- Guides the upper part of a lifting screw and stops it rotating; also the stop at full extension.
- Datum: the bush's top face, on the screw's axis; downwards is negative.
- Cover: 56 mm bore, with a square pocket at the top, 58.1 mm wide, corners R15, floor at -7 mm.
- Screw: Tr40x7, 39.8 mm outside, root 32 mm. Two opposed slots 8 mm wide, floors 10.5 mm from the axis.
- A turning nut ends at -42 mm.
- Grease arrives from the cover's bore at -11 mm and must reach slots and thread.
- Loads: 200 N·m from the screw while it slides. A 54 mm collar can land on top with 80 kN if the drive is blocked.
- Up to 80 °C; 300 a year.

Sliding under load against steel calls for bronze, here CuAl10. The bush is turned from hollow bar, its head milled, and the bore broached round two keys left standing.

Two opposed keys cancel each other's side push; one alone would press the screw sideways with 13 kN. They are 7.9 mm wide and stop 10.8 mm from the axis, 0.3 mm short of the slot floors. I use 41 mm of length, 1 mm short of the nut. With the thread's gaps taken off the contact, the keys see about 25 N/mm².

The 56.08 mm body is pressed in. A 58 mm square head with 16 mm corners takes the torque in the pocket. It also carries the collar's 80 kN on its underside, at 117 N/mm².

A groove 4 mm wide and 1.5 mm deep runs round the outside at the grease inlet. Two 3 mm holes lead from it into the bore, one on each side between the keys.

CAD program (FreeCAD, mm):

```python
"""Key bush. It hangs under z = 0, its keys on +x and -x; a groove leads grease to both sides of them."""

import FreeCAD as App
import Part
from FreeCAD import Vector

TR_D = 40
EDGE = 1
FEED_D = 3
BUSH_PRESS = 0.08
KEY_BUSH_D = 56
KEY_BUSH_L = 41
HEAD_W = 58
HEAD_T = 7
HEAD_CORNER = 16
SLOT_W = 8
SLOT_PLAY = 0.1
KEY_FRONT = 10.8
GROOVE_D, GROOVE_W, GROOVE_Z = 53, 4, -11


def key_bore():
    bore = Part.makeCylinder(TR_D / 2, KEY_BUSH_L, Vector(0, 0, -KEY_BUSH_L))
    key_w = SLOT_W - SLOT_PLAY
    key = Part.makeBox(TR_D, key_w, KEY_BUSH_L, Vector(KEY_FRONT, -key_w / 2, -KEY_BUSH_L))
    return bore.cut(key).cut(key.rotated(Vector(0, 0, 0), Vector(0, 0, 1), 180))


bush = Part.makeCylinder((KEY_BUSH_D + BUSH_PRESS) / 2, KEY_BUSH_L, Vector(0, 0, -KEY_BUSH_L))
bush = bush.makeChamfer(EDGE, [e for e in bush.Edges if abs(e.CenterOfMass.z + KEY_BUSH_L) < 1e-4])

head = Part.makeBox(HEAD_W, HEAD_W, HEAD_T, Vector(-HEAD_W / 2, -HEAD_W / 2, -HEAD_T))
head = head.makeFillet(HEAD_CORNER, [e for e in head.Edges if abs(e.CenterOfMass.z + HEAD_T / 2) < 1e-4])
bush = bush.fuse(head).removeSplitter()

bush = bush.cut(key_bore())

groove_base = Vector(0, 0, GROOVE_Z - GROOVE_W / 2)
groove = Part.makeCylinder(HEAD_W / 2, GROOVE_W, groove_base)
groove = groove.cut(Part.makeCylinder(GROOVE_D / 2, GROOVE_W, groove_base))
bush = bush.cut(groove)

feed = Part.makeCylinder(FEED_D / 2, HEAD_W, Vector(0, -HEAD_W / 2, GROOVE_Z), Vector(0, 1, 0))
bush = bush.cut(feed)

result = bush.removeSplitter()
Part.show(result)
```
